Design the lid over the filter of a pool robot. It opens by 97° about its front end, and people will also lift the whole robot by its front edge: 200 N, full of water.

Datum: the hinge axis on the centreline, y to the rear, z up.
- Hinge: two fixed stubs on the shell, 8 mm in diameter, from x 96 to 106 on each side. Round each the shell has a window for the lid's feet, from x 94.6 to 133 and y -10 to 5; from there back to y 18 it reaches only to x 124.
- Latch: a sprung bolt, 11 mm wide, reaches forward to y 100.5. Its underside is at z 94, with a lip 1.2 mm deep and 1.5 mm long at its tip. It retracts 6 mm.
- Behind the lid a fixed cover ends in an arc of 222 mm radius, centred at y 322. Keep a 0.3 mm gap.
- The outer skin and the shell below come as surfaces. The shell leaves finger room under the front edge, 184 mm wide.

The space under the lid must flood and let its air out. It lives in sun and chlorinated water. Yearly need: 20,000.

The lid is an ASA moulding with 2.8 mm walls that follow the given skin. On top a field is sunk by 0.6 mm, which leaves 2.2 mm there. At each stub two 1.5 mm ribs hold only the upper half of an 8.4 mm bore. The lid drops onto its stubs and the mould needs no slide. A boss beside them takes the screw of a cap that closes the bore from below.

The front is cut to an arch 41 mm above the hinge, with 27 mm corners and inner walls for the fingers. Behind it, 13 slots of 10 × 2 mm let air out, and so do two gills at each rear corner. The slots cut the path of a pull on the grip, so a 1.2 mm rib backs each of the 12 bridges. The fingers bear on these ribs and on the arch's inner edge. A hand spans about six ribs, so each can press on a finger with 200 / 6, some 33 N, and a square edge would cut. The ribs' lower edges are therefore rounded to 0.5 mm, which leaves as little as 0.2 mm of their 1.2 mm flat. So is the arch's inner edge, along the 136 mm between its corners.

A hand that pulls straight up at the back of the grip loads the latch with 200 × 32 / 104, about 60 N. Once the robot hangs nose up, the pull runs forward, some 50 mm above the hinge, and the latch takes 200 × 50 / 104, about 96 N. That bends the 18 × 2.7 mm ledge, 4.6 mm out from its root, with 96 × 4.6 × 6 / (18 × 2.7²), about 20 MPa; ASA yields at about 45 MPa. A sharp corner above the ledge's root would about double the stress there, to some 40 MPa. So it has a radius of 0.5 mm, which brings the peak down to about 1.5 × 20 = 30 MPa and still clears the bolt's tip, 0.8 mm from the root. The rear ledge has a 1.2 mm lip that passes the bolt's by 0.3 mm at rest. A pull lifts it 1.5 mm and the two hook.

The part in FreeCAD (millimetres):

```python
"""Lid, drawn in its place in the robot: the brief's datum, the hinge axis, lies at y -196, z 124."""

import math
import FreeCAD as App
import Part
from FreeCAD import Vector

DRAFT = 0.7  # degrees, on bosses, ribs and bores
WALL = 2.8  # covers and chassis
SEAM = 0.3  # gap between two covers
ROOT_R = 0.8
FINGER_R = 0.5  # on the edges that the fingers bear on
LEDGE_R = 0.5  # in the corner above the root of the latch's ledge
SHELL_ROWS = [
    (-214, 108, 110, 207, 99, 209.5, 79, 211.5, 70, 212.5, 49),
    (-190, 140, 110, 206, 130, 208, 100, 212.3, 91, 213.4, 59),
    (-160, 174, 105, 201, 163, 206, 122, 213, 114, 214.4, 71),
    (-120, 201, 100, 194, 190, 204, 144, 213.5, 137, 215.3, 86),
    (-70, 223, 95, 187, 210, 202, 163, 214, 156, 215.8, 105),
    (-10, 237, 85, 181, 221, 200, 174, 214, 168, 216, 122),
    (45, 238, 85, 177, 223, 196, 174, 214, 170, 216, 125),
    (105, 228, 85, 172, 216, 188, 166, 213, 163, 215.5, 114),
    (165, 210, 85, 165, 200, 180, 154, 212, 152, 214.5, 98),
    (220, 180, 85, 159, 174, 173, 141, 211, 140, 213.5, 82),
    (272, 142, 85, 152, 139, 170, 127, 210.5, 126, 212.3, 68),  # the tail's top
    (320, 104, 85, 152, 103, 170, 101, 209.5, 100, 211, 55),
]
SHELL_EDGE = 7  # radius at nose and tail
ARCH_LEAN = 3
SPINE_ROWS = [
    (-204, 181, 101, 181, 130, 120),
    (-190, 191, 98, 191, 130.5, 139),
    (-170, 198, 93, 197, 127, 163),
    (-130, 215, 89, 214, 119.5, 193),
    (-90, 231, 86, 230, 112.5, 212),
    (-45, 244, 84, 242, 107, 226),
    (0, 251, 81, 248, 103, 233),
    (35, 254, 76, 250, 98, 234),
    (65, 252, 64, 248, 84, 232),  # behind the crest
    (90, 245, 46, 242, 62, 228),
]
SPINE_EDGE = 7
SEAT = 0.15  # a cover's rim above the shell
SCOOP_BACK = -167
HINGE_Y = -196
HINGE_Z = 124
HINGE_D = 8
HINGE_X = (96, 106)
HINGE_SCREW = (112.5, HINGE_Y)
HINGE_COLLAR = 10
GRIP_X, GRIP_Z, GRIP_R = 96, 165, 27  # the arch in the lid's front; its half width at the hinge
SEAM_Y, SEAM_R = -96, 222  # the arc between lid and outlet cover
VENT_Y, VENT_X, VENT_COUNT = -188, 82, 13
GILL_X, GILL_Y = (83, 101), (-96, -89)
VENT_RIB, VENT_RIB_T = [(-204, 176), (-163, 190)], 1.2  # y and z of the lower edge of a rib under each bridge between the vents
LID_RIB_AT, LID_RIB, LID_RIB_SWEEP = (0, -99, 208), (105, 1.3), 4  # from the latch's tab out between the gills: its foot, length and thickness; swept back, it leads the air to them
LID_FIELD, LID_SINK = [(88, -178), (76, -60)], 0.6  # the sunk field behind the vents: its front and rear corner
BOLT_Z = 218
CATCH_T, CATCH_H, CATCH_GAP = 1.5, 1.2, 0.3  # lips on bolt and ledge pass each other while the lid rests, and hook when its grip is pulled
LEDGE_Y, LEDGE_Z, LEDGE_T = SEAM_Y + 5, BOLT_Z - 2 * CATCH_H - CATCH_GAP, 2.7  # the rear end and top of the lid's ledge


def tan(degrees):
    return math.tan(math.radians(degrees))


def boss(spot, d, root, tip, draft):
    """A round boss or pocket, d across at the tip and wider by its draft at the root."""
    radii = (d / 2 + abs(tip - root) * tan(draft), d / 2)[::1 if tip > root else -1]
    return Part.makeCone(*radii, abs(tip - root), Vector(*spot, min(root, tip)))


def pilot(spot, screw, mouth, floor):
    """A drafted hole for a thread-forming screw, of the pilot's size 7 mm in from the mouth."""
    return boss(spot, PILOT[screw] - 2 * (abs(floor - mouth) - 7) * tan(0.55), mouth, floor, 0.55)


def block(u0, u1, v0, v1, root, tip, draft=DRAFT):
    """A rib or pad that hangs from its root, of this size at the tip and wider by its draft at the root."""
    height = root - tip
    grow = height * tan(draft)
    u, v = abs(u1 - u0) / 2, abs(v1 - v0) / 2
    wedge = Part.makeWedge(-u - grow, 0, -v - grow, -v, -u, u + grow, height, v + grow, v, u)
    return wedge.rotated(Vector(0, 0, 0), Vector(1, 0, 0), -90).translated(Vector((u0 + u1) / 2, (v0 + v1) / 2, root))


def slab(corners, along, r):
    """An outline of four corners, extruded, with its second and third corner rounded."""
    solid = Part.Face(Part.makePolygon([*corners, corners[0]])).extrude(along)
    middles = [corner + along * 0.5 for corner in corners[1:3]]
    return solid.makeFillet(r, [e for e in solid.Edges if min((e.CenterOfMass - m).Length for m in middles) < 0.01])


def rounded_outline(x, y, length, width, r, z):
    """A level rectangle with rounded corners, centred on x and y."""
    u, v = length / 2 - r, width / 2 - r
    arcs = [Part.makeCircle(r, Vector(x + a, y + b, z), Vector(0, 0, 1), turn, turn + 90)
            for a, b, turn in ((u, v, 0), (-u, v, 90), (-u, -v, 180), (u, -v, 270))]
    edges = []
    for arc, following in zip(arcs, arcs[1:] + arcs[:1]):
        edges += [arc, Part.makeLine(arc.valueAt(arc.LastParameter), following.valueAt(following.FirstParameter))]
    return Part.Wire(edges)


def slot(x, y, length, width):
    """An upright cutter with round ends, centred on x and y."""
    u, v, z = (length - width) / 2, width / 2, 175
    a, b, c, d = [Vector(x + i, y + j, z) for i, j in ((-u, -v), (u, -v), (u, v), (-u, v))]
    outline = Part.Wire([
        Part.makeLine(a, b), Part.Arc(b, Vector(x + length / 2, y, z), c).toShape(),
        Part.makeLine(c, d), Part.Arc(d, Vector(x - length / 2, y, z), a).toShape(),
    ])
    return Part.Face(outline).extrude(Vector(0, 0, 70))


def inside_corners(part, where):
    """The edges at which two faces meet in a sharp notch, and whose middle lies at such a place."""
    found = []
    for edge in part.Edges:
        middle = edge.valueAt(edge.getParameterByLength(edge.Length / 2))
        if not where(middle):
            continue
        faces = part.ancestorsOfType(edge, Part.Face)
        if len(faces) != 2:
            continue
        m, n = [face.normalAt(*face.Surface.parameter(middle)).normalize() for face in faces]
        if m.cross(n).Length > 0.5 and part.isInside(middle + (m - n) * 0.05, 1e-6, False):
            found.append(edge)
    return found


def pair(spot):
    return [(-spot[0], spot[1]), (spot[0], spot[1])]


PILOT = {2.9: 2.3, 3.5: 2.8, 4.2: 3.3}  # moulded holes for thread-forming screws


def row_at(rows, s):
    """The row at s, on smooth curves through the given rows."""
    def slope(k):
        a, b, c = rows[max(k - 1, 0)], rows[k], rows[min(k + 1, len(rows) - 1)]
        if a is b or b is c:
            return [(v - u) / (c[0] - a[0]) for u, v in zip(a, c)]
        p, q = b[0] - a[0], c[0] - b[0]
        return [((v - u) / p * q + (w - v) / q * p) / (p + q) for u, v, w in zip(a, b, c)]

    k = min(max(sum(r[0] <= s for r in rows) - 1, 0), len(rows) - 2)
    h = rows[k + 1][0] - rows[k][0]
    t = (s - rows[k][0]) / h
    return [(1 + 2 * t) * (1 - t) ** 2 * a + t * (1 - t) ** 2 * h * p + t * t * (3 - 2 * t) * b + t * t * (t - 1) * h * q
            for a, b, p, q in zip(rows[k], rows[k + 1], slope(k), slope(k + 1))]


def both_sides(half):
    return [(-u, z) for u, z in half[::-1]] + half


def inset(corners, s, wall, more):
    """The clockwise corners of the section at s, moved in by a wall (square to the skin) and by more (in the section's plane)."""
    here, ahead = [[Vector(u, z, 0) for u, z in corners(v)] for v in (s, s + 0.1)]
    ways = [(b - a).normalize() for a, b in zip(here, here[1:])]
    out = []
    for p, q, a, b in zip(here, ahead, [ways[0], *ways], [*ways, ways[-1]]):
        along = (a + b).normalize()
        inward, bend = Vector(along.y, -along.x, 0), along.dot(a)
        out.append(p + inward * ((wall * math.hypot(1, (q - p).dot(inward) / 0.1) + more) / (0.25 + 0.75 * bend)))
    out[0], out[-1] = out[0] - ways[0] * wall, out[-1] + ways[-1] * wall  # a room runs past the open side
    return out


def skin(corners, start, end, edge, wall, place, step=22):
    """A smooth solid lofted through rounded sections from start to end, both ends closed with an edge radius; with a wall, the room inside it."""
    r, turns = edge - wall, [math.radians(a) for a in (75, 57, 38, 19)]
    nose = [(edge - r * math.sin(a), r * (1 - math.cos(a))) for a in turns] + [(edge, 0), (edge + 3, 0), (edge + 9, 0)]
    first, last = start + edge + 20, end - edge - 20
    count = round((last - first) / step)
    stations = [(start + d, more) for d, more in nose] + [(first + (last - first) * k / count, 0) for k in range(count + 1)] + [(end - d, more) for d, more in nose[::-1]]
    wires = []
    for s, more in stations:
        points = [Vector(*place(s, p.x, p.y)) for p in inset(corners, s, wall, more)]
        knots = [points[0], *[(a + b) * 0.5 for a, b in zip(points[1:-2], points[2:-1])], points[-1]]
        edges = []
        for poles in zip(knots, points[1:], knots[1:]):
            curve = Part.BezierCurve()
            curve.setPoles(list(poles))
            edges.append(curve.toShape())
        wires.append(Part.Wire([*edges, Part.makeLine(points[-1], points[0])]))
    return Part.makeLoft(wires, True, False, False, 8)


NOSE_Y, TAIL_Y = SHELL_ROWS[0][0], SHELL_ROWS[-1][0]


def seam_z(y):
    return row_at(SHELL_ROWS, y)[10]


def endwise(s, start, end):
    """1 at the start, -1 at the end: the share of the end faces' lean."""
    return (start + end - 2 * s) / (end - start)


def hull(wall=0.0):
    """The blue body above its seam."""
    def corners(y):
        _, top, crown, *rest = row_at(SHELL_ROWS, y)
        return both_sides([(crown, top), *zip(rest[::2], rest[1::2])])

    return skin(corners, NOSE_Y, TAIL_Y, SHELL_EDGE, wall, lambda y, x, z: (x, y + (z - seam_z(y)) * tan(1.5) * endwise(y, NOSE_Y, TAIL_Y), z))


def spine(wall=0.0):
    """Lid and outlet cover as one body, reaching down into the hull."""
    def corners(y):
        _, top, crest_x, crest_z, foot_x, foot_z = row_at(SPINE_ROWS, y)
        return both_sides([(crest_x - 30, top), (crest_x - 7, crest_z), (crest_x + 4, crest_z - (crest_z - foot_z) * 0.1),
                           (foot_x - 1, foot_z + (crest_z - foot_z) * 0.36), (foot_x + 1.5, foot_z - 14)])

    start, end = SPINE_ROWS[0][0], SPINE_ROWS[-1][0]
    return skin(corners, start, end, SPINE_EDGE, wall, lambda y, x, z: (x, y + (z - row_at(SPINE_ROWS, y)[5]) * tan(1) * endwise(y, start, end), z), step=18)


def top_of(solid, x, y):
    """The height of a skin over a spot."""
    return max(v.Z for v in solid.common(Part.makeLine(Vector(x, y, 0), Vector(x, y, 300))).Vertexes)


def under(solid, z):
    """A skin with all that lies below z: what hangs from a roof is trimmed to this."""
    return solid.fuse(Part.makeBox(500, 500, z, Vector(-250, -250, 0)))


pitch, low = 2 * VENT_X / VENT_COUNT, LEDGE_Z - LEDGE_T
cover, inside = spine(), spine(WALL)
room = under(spine(WALL / 2), 130)

# ribs: they carry a pull on the grip past the vents, and the latch's force out to the lid's sides
corners = [Vector(-VENT_X, y, z) for y, z in [*VENT_RIB, *[(y, 170) for y, _ in VENT_RIB[::-1]]]]
below = Part.Face(Part.makePolygon([*corners, corners[0]])).extrude(Vector(2 * VENT_X, 0, 0))
ribs = []
for k in range(1, VENT_COUNT):
    x = k * pitch - VENT_X
    rib = block(x - VENT_RIB_T / 2, x + VENT_RIB_T / 2, -202, SCOOP_BACK + 3.7, 200, 175, draft=0.55).cut(below)
    ribs.append(rib.makeFillet(FINGER_R, [e for e in rib.Edges if e.CenterOfMass.z < 195 and e.BoundBox.YLength > 0.9 * e.Length]))  # their long lower edges
for side in (-1, 1):
    rib = block(0, side * LID_RIB[0], -LID_RIB[1] / 2, LID_RIB[1] / 2, 27, 0, draft=0.55)
    ribs.append(rib.rotated(Vector(0, 0, 0), Vector(0, 0, 1), side * LID_RIB_SWEEP).translated(Vector(*LID_RIB_AT)))
ribs = ribs[0].fuse(ribs[1:]).common(room)

# the grip's side walls and its back
cheeks = block(-135, 135, SCOOP_BACK + 3, SCOOP_BACK + 4.4, 210, 160, draft=0.55)
cheeks = cheeks.fuse([block(side * (GRIP_X + 1), side * (GRIP_X + 2.4), -202.6, SCOOP_BACK + 3.7, 205, HINGE_Z, draft=0.55) for side in (-1, 1)])
cheeks = cheeks.removeSplitter().common(room)

hung = [block(-10, 10, SEAM_Y - 2.6, SEAM_Y + 2, 235, low)]
for side in (-1, 1):  # knuckles over the shell's stubs, and the bosses for their caps
    for x in (HINGE_X[0] + 1, HINGE_X[1] - 2.4):
        hung.append(block(side * x, side * (x + 1.5), -201.5, HINGE_Y + HINGE_D / 2 + 3, 200, HINGE_Z, draft=0.55))
    hung.append(block(side * (HINGE_SCREW[0] - 1.7), side * (HINGE_SCREW[0] + 1.7), -201.5, HINGE_Y, 200, HINGE_Z + HINGE_COLLAR + 0.5, draft=0.55))
hung += [boss(spot, 7, 200, HINGE_Z + HINGE_COLLAR, 0.55) for spot in pair(HINGE_SCREW)]
hung = hung[0].fuse(hung[1:]).removeSplitter().common(room)

field = slab([Vector(x, y, 185) for x, y in both_sides(LID_FIELD)], Vector(0, 0, 65), 4).cut(spine(LID_SINK))

# what is cut away to round the arch's inner edge between its corners
front = min(v.Y for v in inside.common(Part.makeLine(Vector(0, -250, GRIP_Z), Vector(0, -180, GRIP_Z))).Vertexes)  # the front wall's inner face, at the arch's top
half, y, z = GRIP_X - GRIP_R - 1, front - FINGER_R + 0.02, GRIP_Z + FINGER_R - 0.02
lower, upper = Vector(-half, y, z - FINGER_R), Vector(-half, y + FINGER_R, z)
bend = Vector(-half, y + FINGER_R * math.sqrt(0.5), z - FINGER_R * math.sqrt(0.5))
rest = Part.makePolygon([upper, Vector(-half, y + 2, z), Vector(-half, y + 2, z - 2), Vector(-half, y, z - 2), lower])
easing = Part.Face(Part.Wire([Part.Arc(lower, bend, upper).toShape(), *rest.Edges])).extrude(Vector(2 * half, 0, 0))

# the ledge that the latch holds, and its lip; its upstand vanishes in the tab, 0.02 inside the rear face
ledge = Part.makeBox(18, LEDGE_Y - SEAM_Y + 2, LEDGE_Z + 2 - low, Vector(-9, SEAM_Y - 2, low))
ledge = ledge.cut(Part.makeCylinder(SEAM_R + SEAM + 0.02, 50, Vector(0, SEAM_Y + SEAM_R, LEDGE_Z)))
corner = Part.Vertex(0, SEAM_Y - SEAM, LEDGE_Z)
ledge = ledge.makeFillet(LEDGE_R, [min(ledge.Edges, key=lambda e: e.distToShape(corner)[0])])
ledge = ledge.fuse(Part.makeBox(16, CATCH_T, CATCH_H, Vector(-8, LEDGE_Y - CATCH_T, LEDGE_Z))).removeSplitter()

lid = cover.cut(inside).fuse(cheeks).removeSplitter()
inner, back = GRIP_X + 1.1, SCOOP_BACK + 3.7
lid = lid.makeFillet(ROOT_R, inside_corners(lid, lambda p: p.z > 161 and p.y > back or abs(p.x) < inner and (p.z > 161 or p.y < HINGE_Y)))
lid = lid.makeFillet(ROOT_R, inside_corners(lid, lambda p: p.z > 161 and SCOOP_BACK < p.y < back and abs(p.x) > inner))
lid = lid.cut(hull(-SEAT))
lid = lid.cut(field)
lid = lid.fuse(hung).removeSplitter()
lid = lid.fuse(ribs).removeSplitter()
lid = lid.cut(Part.makeCylinder(SEAM_R + SEAM, 120, Vector(0, SEAM_Y + SEAM_R, 150)))
lid = lid.fuse(ledge).removeSplitter()

arch = both_sides([(GRIP_X + (HINGE_Z - z) * tan(ARCH_LEAN), z) for z in (GRIP_Z, 100)])
lid = lid.cut(slab([Vector(x, -198, z) for x, z in arch], Vector(0, -62, 0), GRIP_R))
lid = lid.cut(easing)
pin = Part.makeCylinder((HINGE_D + 0.4) / 2, 2 * (HINGE_X[1] + 1)).rotated(Vector(0, 0, 0), Vector(0, 1, 0), 90)
lid = lid.cut(pin.translated(Vector(-HINGE_X[1] - 1, HINGE_Y, HINGE_Z)))
floor = top_of(cover, *HINGE_SCREW) - 6
lid = lid.cut([pilot(spot, 3.5, HINGE_Z + HINGE_COLLAR - 0.1, floor) for spot in pair(HINGE_SCREW)])

# air vents: a row of slots in a groove behind the grip, and two gills at each rear corner
floor = top_of(cover, VENT_X, VENT_Y) - 1.1
grow = (200 - floor) * tan(2)
lid = lid.cut(Part.makeLoft([
    rounded_outline(0, VENT_Y, 2 * VENT_X, 4, 1.5, floor),
    rounded_outline(0, VENT_Y, 2 * VENT_X + 2 * grow, 4 + 2 * grow, 1.5 + grow, 200),
], True, True))
slots = [slot((k - (VENT_COUNT - 1) / 2) * pitch, VENT_Y, pitch - 2.6, 2) for k in range(VENT_COUNT)]
slots += [slot(*spot, GILL_X[1] - GILL_X[0], 2.6) for y in GILL_Y for spot in pair((sum(GILL_X) / 2, y))]
lid = lid.cut(slots)

result = lid.removeSplitter()
Part.show(result)
```
